A desktop robot arm for classrooms has a recess in the side of its base, and this part closes the recess from inside and carries three sockets; 200 are needed a year. Measured from the centre of the 102 x 38 mm opening and seen from outside, two bosses for 2.9 mm tapping screws stand behind the wall at 59.5 mm left and right, a USB-B socket sits in the centre (12 x 11 mm snout, two M3 threads 28 mm apart, body behind the panel), a DC jack with an M8 thread 8 mm long and a 2 mm nut sits 32 mm to the left, and a round socket with an M12 thread 9 mm long and a 2.5 mm nut sits 32 mm to the right. Pupils push plugs in with up to 50 N, and the part must insulate.

The panel has to insulate, carry three sockets and resist a push that tries to force it off its screws. Acrylic does this, and a laser cuts the outline and every hole in one pass with no tooling.

At 129 x 43 mm it laps the opening by 2.5 mm above and below, and runs 5 mm past each screw centre. The jack's thread limits the thickness: 5 mm of panel and a 2 mm nut leave 1 mm of its 8 mm.

With 50 N on the USB socket, midway between screws 119 mm apart, the moment is 50 x 119 / 4 = 1,490 N mm. Beside the USB hole 31.4 mm of height remains, so the stress is 1,490 / (31.4 x 25 / 6) = 11 MPa, low for acrylic.

The USB hole is 12.6 x 11.6 mm, 0.3 mm clear on each side. Its corners have a 0.5 mm radius, which leaves the snout's square corners 0.2 mm; a 1 mm radius would leave them only 0.01 mm, less than a laser holds. The round holes are 0.2 mm over their threads, and the screw holes are 3.6 mm.

The part in FreeCAD (millimetres):

```python
"""Port panel."""

import FreeCAD as App
import Part
from FreeCAD import Vector

M3_COARSE = 3.6
PANEL_L = 129
PANEL_H = 43
PANEL_T = 5
PANEL_SCREW_Y = 59.5
JACK_D = 8
USB_HOLE = (12.6, 11.6)
USB_EARS = 28
SENSOR_D = 12
PORT_Y = 32


def bores(shape, z, points, d, depth):
    """Flat-ended holes, from the plane inward."""
    return shape.cut([Part.makeCylinder(d / 2, depth, Vector(x, y, z - depth)) for x, y in points])


def rounded(length, width, corner, height):
    box = Part.makeBox(length, width, height, Vector(-length / 2, -width / 2, 0))
    upright = [e for e in box.Edges if abs(e.Vertexes[0].Z - e.Vertexes[-1].Z) > height / 2]
    return box.makeFillet(corner, upright)


def panel_blank():
    p = rounded(PANEL_L, PANEL_H, 12, PANEL_T)
    return bores(p, PANEL_T, [(-PANEL_SCREW_Y, 0), (PANEL_SCREW_Y, 0)], M3_COARSE, PANEL_T)


p = panel_blank()
p = p.cut(rounded(*USB_HOLE, 0.5, PANEL_T))  # the snout's corners are square
p = bores(p, PANEL_T, [(-USB_EARS / 2, 0), (USB_EARS / 2, 0)], M3_COARSE, PANEL_T)
p = bores(p, PANEL_T, [(-PORT_Y, 0)], JACK_D + 0.2, PANEL_T)
p = bores(p, PANEL_T, [(PORT_Y, 0)], SENSOR_D + 0.2, PANEL_T)

result = p
Part.show(result)
```
